A radio's tuning drum is a shallow drawn cup, 110 mm in diameter, with the dial cord wound on its outside. At its mouth the cup has a flange of 120 mm. At its closed end it has only a rounded corner of 2.6 mm, and the 0.5 mm cord would slide off there. Design the piece that stops it, lying flat against the closed end.

Cup and piece share a hub spigot, 9 mm round with two flats 8 mm apart, which is riveted over afterwards; its length will be made to suit you. An M3 screw also passes through both, 15 mm from the axis, on the line square to the flats. It anchors the cord's spring.

The cup takes the cord's pull, so you see only a light sideways rub. A loudspeaker magnet stands about 70 mm from the axis. The drum hangs on the shaft of a delicate tuning capacitor, so keep it light. 5,000 a year, used indoors.

A flat disc does this job. I blank and pierce it in one stroke from 0.6 mm mild steel sheet and zinc plate it. With only a light rub from the cord, thicker sheet would just add weight to the capacitor's shaft: this disc weighs about 11,300 mm² × 0.6 mm × 0.00785 g/mm³ = 53 g.

Its diameter is 120 mm, the same as the cup's flange. The cord therefore lies in a groove 5 mm deep, ten times its own thickness, and the magnet is still 10 mm away.

The centre hole copies the spigot with 0.1 mm of play: 9.1 mm round and 8.1 mm across the flats. The flats stop the disc from turning, and riveting closes the play. One 3.2 mm hole, 15 mm from the axis, passes the M3 screw and holds disc and cup together a second time.

The part in OpenSCAD (millimetres):

```openscad
// Drum cheek.

$fn = 96;

CLOSE_3 = 3.2;
DRUM_RIM = 60;
DRUM_T = 0.6;
HUB_D = 14;
SPIGOT_D = 9;
SPIGOT_FLATS = 8;
SPIGOT_PLAY = 0.1;
POST_R = 15;

eps = 0.01;

// The hub's spigot; its two flats key the drum.
module spigot(length, play = 0) {
    linear_extrude(height = length)
        intersection() {
            circle(d = SPIGOT_D + play);
            square([SPIGOT_FLATS + play, HUB_D], center = true);
        }
}

module cheek() {
    difference() {
        cylinder(r = DRUM_RIM, h = DRUM_T, $fn = 360);
        translate([0, 0, -eps])
            spigot(DRUM_T + 2 * eps, SPIGOT_PLAY);
        translate([POST_R, 0, -eps])
            cylinder(d = CLOSE_3, h = DRUM_T + 2 * eps);
    }
}

cheek();
```
